The slider of a closed ball screw module; 180 a year. Heights are from the module's underside, widths from its centre plane.

- Below: two rail blocks, 40 wide, tops at 21, centres 50 apart, M3 threads at 28 x 15.
- Ball nut on an axis at 42: body 28 x 37, flange outside one end, M5 on a 38 circle.
- The housing is open between lips at ±22; its walls reach ±28.5 and a height of 63.
- A steel band, 50 x 0.15, closes the opening at 62.8 and must pass through the slider, bent no tighter than a 55 radius.
- Load plate on top at 78: M5 at 76 x 65, two 4 mm dowels 65 apart.
- At each end, a cap on M3 screws at ±32.5, height 68.5. On either side, a sensor flag on M3 screws 11 apart, same height.
- 12 mm buffers at ±17.25, height 42, strike the nut's flange and the opposite end.
- Loads: 60 N m about the vertical, 40 N m about the travel, 2.2 kN thrust.
- No longer than 110.

The band has to pass between the load and the screw, so the load can't sit straight above the core. I mill a trough that runs under the band, 43 mm wide to clear the lips by 0.5 mm, with a wing on each side that reaches out over the housing walls and carries the load face. Trough and wings join only over the middle 44 mm, where a top at 69.5 mm lifts the band; towards the ends it drops back between them.

At 40 N m, each pair of load screws carries 40,000 / 65 = 615 N. It bends the 4 mm trough wall, 13 mm inboard: 615 x 13 / (44 x 4² / 6) = 68 MPa. Aluminium 6061-T6 bears that easily.

The nut's end web is 12 mm thick. The far web is slotted only 20 mm wide for the screw, so the buffers still strike metal. The floor is 4.5 mm, with the block screws' heads inside the trough. A 1.5 mm lip along one side squares the blocks.

Three set-ups from a 100 mm block, then anodising.

The model, in CadQuery:

```python
"""Carriage."""

import math
import cadquery as cq

PITCH = {3: 0.5, 4: 0.7, 5: 0.8, 6: 1, 8: 1.25, 10: 1.5, 12: 1.75, 16: 2}
CORE = {3: 2.5, 4: 3.3, 5: 4.2, 6: 5, 8: 6.8, 10: 8.5, 12: 10.2, 16: 14}
CLEAR = {3: 3.4, 4: 4.5, 5: 5.5, 6: 6.6, 8: 9}
DOWEL, DOWEL_GRIP, LEAD_IN = 4, 0.02, 0.4
RAIL_SEAT = 7
DATUM_H = 1.5
SCREW_Z = 42
NUT_D = 28
NUT_CIRCLE = 38
BLOCK_W = 40
BLOCK_H = 14
BLOCK_HOLES = (15, 28)
BLOCK_AT = 25
CARRIAGE_L = 100
CARRIAGE_HALF = 39
CARRIAGE_TOP = 78
CORE_HALF, CORE_TOP, WING_HALF, WING_LOW, WING_TOP, LAND_IN = 21.5, 62, 22, 63.7, 69.5, 26
POCKET_HALF, POCKET_MOUTH, POCKET_FLOOR, WEB = 17.5, 10, 25.5, (12, 10)
LAND_X = 38
LAND_Y = 32.5
CAP_SCREW_Z = 68.5
FLAG_SCREW = (5.5, 68.5)


def both(v):
    return (-v, v)


def grid(xs, ys):
    """Points at every x and y."""
    return [(x, y) for x in xs for y in ys]


def corners(circle):
    """The two coordinates of four holes on a bolt circle, at 45 degrees."""
    return both(circle / 2 * math.sqrt(0.5))


def holes(body, plane, points, d, depth):
    """Holes that run into the body, against the plane's normal."""
    return body.copyWorkplane(cq.Workplane(plane)).pushPoints(points).hole(d, depth)


def tapped(body, plane, points, size, depth):
    """Blind threads; the tap drill runs on for three pitches."""
    body = holes(body, plane, points, size, depth)
    return holes(body, plane, points, CORE[size], depth + 3 * PITCH[size])


def seat(body, plane, points, d, depth):
    """A bore that fits, with its lead-in."""
    return body.copyWorkplane(cq.Workplane(plane)).pushPoints(points).cskHole(d, d + 2 * LEAD_IN, 90, depth)


BLOCK_TOP = RAIL_SEAT + BLOCK_H


def make_carriage():
    # its core runs under the strip; two wings lift the strip, and reach out under its edges
    end = CARRIAGE_L / 2
    half = [(CORE_HALF, BLOCK_TOP), (CORE_HALF, WING_LOW), (CARRIAGE_HALF, WING_LOW), (CARRIAGE_HALF, CARRIAGE_TOP),
            (LAND_IN, CARRIAGE_TOP), (LAND_IN, WING_TOP)]
    carriage = (
        cq.Workplane("YZ", origin=(-end, 0, 0))
        .polyline(half + [(-y, z) for y, z in reversed(half)])
        .close()
        .extrude(CARRIAGE_L)
    )
    datum = cq.Workplane("XY", origin=(-end, BLOCK_W / 2, BLOCK_TOP - DATUM_H)).box(
        CARRIAGE_L, CORE_HALF - BLOCK_W / 2, DATUM_H, centered=False
    )
    carriage = carriage.union(datum)

    notch = (
        cq.Workplane("XY", origin=(WING_HALF, 0, CORE_TOP))
        .box(end - WING_HALF, 2 * LAND_IN, WING_TOP, centered=(False, True, False))
        .edges("|Z and <X")
        .fillet(7)
    )
    carriage = carriage.cut(notch).cut(notch.mirror("YZ"))

    near, far = WEB[0] - end, end - WEB[1]
    pocket = (
        cq.Workplane("XY", origin=(near, 0, POCKET_FLOOR))
        .box(far - near, 2 * POCKET_HALF, WING_TOP, centered=(False, True, False))
        .edges("|Z")
        .fillet(7)
    )
    mouth = cq.Workplane("XY", origin=(far, 0, POCKET_FLOOR)).box(
        WEB[1], 2 * POCKET_MOUTH, CORE_TOP - POCKET_FLOOR, centered=(False, True, False)
    )
    carriage = carriage.cut(pocket).cut(mouth)

    nut_face = cq.Plane(origin=(-end, 0, SCREW_Z), xDir=(0, 1, 0), normal=(-1, 0, 0))
    carriage = seat(carriage, nut_face, [(0, 0)], NUT_D, WEB[0] + 2)
    carriage = holes(carriage, nut_face, grid(corners(NUT_CIRCLE), corners(NUT_CIRCLE)), 5, WEB[0] + 6)

    underside = cq.Plane(origin=(0, 0, BLOCK_TOP), xDir=(1, 0, 0), normal=(0, 0, -1))
    block_xs = [x + dx for x in both(BLOCK_HOLES[0] / 2) for dx in both(BLOCK_AT)]
    carriage = holes(carriage, underside, grid(block_xs, both(BLOCK_HOLES[1] / 2)), CLEAR[3], POCKET_FLOOR - BLOCK_TOP)

    lands = cq.Plane(origin=(0, 0, CARRIAGE_TOP), xDir=(1, 0, 0), normal=(0, 0, 1))
    carriage = holes(carriage, lands, grid(both(LAND_X), both(LAND_Y)), 5, CARRIAGE_TOP - WING_LOW)
    # tight holes both grip their dowels
    carriage = seat(carriage, lands, grid([0], both(LAND_Y)), DOWEL - DOWEL_GRIP, CARRIAGE_TOP - WING_LOW)

    for side in both(1):
        cap_face = cq.Plane(origin=(side * end, 0, CAP_SCREW_Z), xDir=(0, 1, 0), normal=(side, 0, 0))
        carriage = tapped(carriage, cap_face, grid(both(LAND_Y), [0]), 3, 6)
        flag_face = cq.Plane(origin=(0, side * CARRIAGE_HALF, FLAG_SCREW[1]), xDir=(1, 0, 0), normal=(0, side, 0))
        carriage = tapped(carriage, flag_face, grid(both(FLAG_SCREW[0]), [0]), 3, 7.5)
    return carriage


result = make_carriage()
```
